The upper end of a robot's vertical arm needs a plate that closes it, pulls its belt tight and carries three small uprights.

Datum: the arm's upper end z 0, middle of its front face x 0, y 0, with y to the back. The arm is a 90 × 60 aluminium profile with M6 threads in its end at x ±38, y 7/53. The belt's anchor lies in front of it, with M5 threads facing up at x 15/35, y −5; drawing it up takes 540 N, and the belt peaks at 1,070 N.

To be welded on top: a shield, x −46 to 51, y −17 to −12; a post, x −45 to −14, y 59 to 69; a chain guide, x −45 to −40, y 69 to 84. A cable chain rises behind y 72, its back near x −26. 150 a year.

Three uprights are welded on, so I choose 5052-H32, which welds well, and cut the outline by laser from 7.94 mm plate.

Four M6 screws hold it to the profile. Two M5 screws pass through 5.5 mm holes and draw the belt's anchor up. They pull 5 mm in front of the profile's edge, on which the plate rests. At the belt's peak of 1,070 N that bends the plate over this edge with 5.4 N m, about 5 MPa across its width of 99 mm.

The outline follows what stands on it. The front edge lies at y −17, under the shield. At the back a tongue only 12 mm wide, from x −47 to −35, runs out to y 87 to carry the chain guide's foot. It stays about 9 mm clear of the chain's back, where a plain rectangle would stand in the chain's way.

CAD program (CadQuery, mm):

```python
"""Head plate."""

import cadquery as cq

CLEAR = {3: 3.4, 4: 4.5, 5: 5.5, 6: 6.6, 8: 9, 12: 13.5}
BLOCK_H = 28
CLAMP_W = 54
FRONT_T = 15
SLOT_X = 25
COLUMN_Y = FRONT_T + BLOCK_H
ANCHOR_T = 10
COLUMN_W = 90
COLUMN_D = 60
PORTS = [(x, y) for x in (-38, 38) for y in (7, 53)]
ANCHOR_SCREWS = [(SLOT_X + s * 10, -ANCHOR_T / 2) for s in (-1, 1)]
END_X = (-COLUMN_W / 2, SLOT_X + CLAMP_W / 2)
HEAD_T = 7.94
POST_W = 31
Z_CHAIN_Y = 145
Z_CHAIN_W = 60

HEAD_FRONT = -17

(left, right), back = END_X, COLUMN_D + 4
near = Z_CHAIN_Y - COLUMN_Y - (Z_CHAIN_W + 6) / 2

# corners (x, y, radius)
corners = [
    (left - 2, HEAD_FRONT, 1),
    (right, HEAD_FRONT, 1),
    (right, back, 3),
    (left + POST_W + 8, back, 4),
    (left + POST_W + 3, near, 4),
    (left + 10, near, 2),
    (left + 10, near + 18, 3),
    (left - 2, near + 18, 3),
]

plate = cq.Workplane("XY").polyline([(x, y) for x, y, _ in corners]).close().extrude(HEAD_T)
for x, y, radius in corners:
    plate = plate.edges("|Z").edges(cq.selectors.NearestToPointSelector((x, y, HEAD_T / 2))).fillet(radius)

plate = (
    plate.faces(">Z").workplane(origin=(0, 0, HEAD_T))
    .pushPoints(PORTS).hole(CLEAR[6])
    .faces(">Z").workplane(origin=(0, 0, HEAD_T))
    .pushPoints(ANCHOR_SCREWS).hole(CLEAR[5])
)

result = plate
```
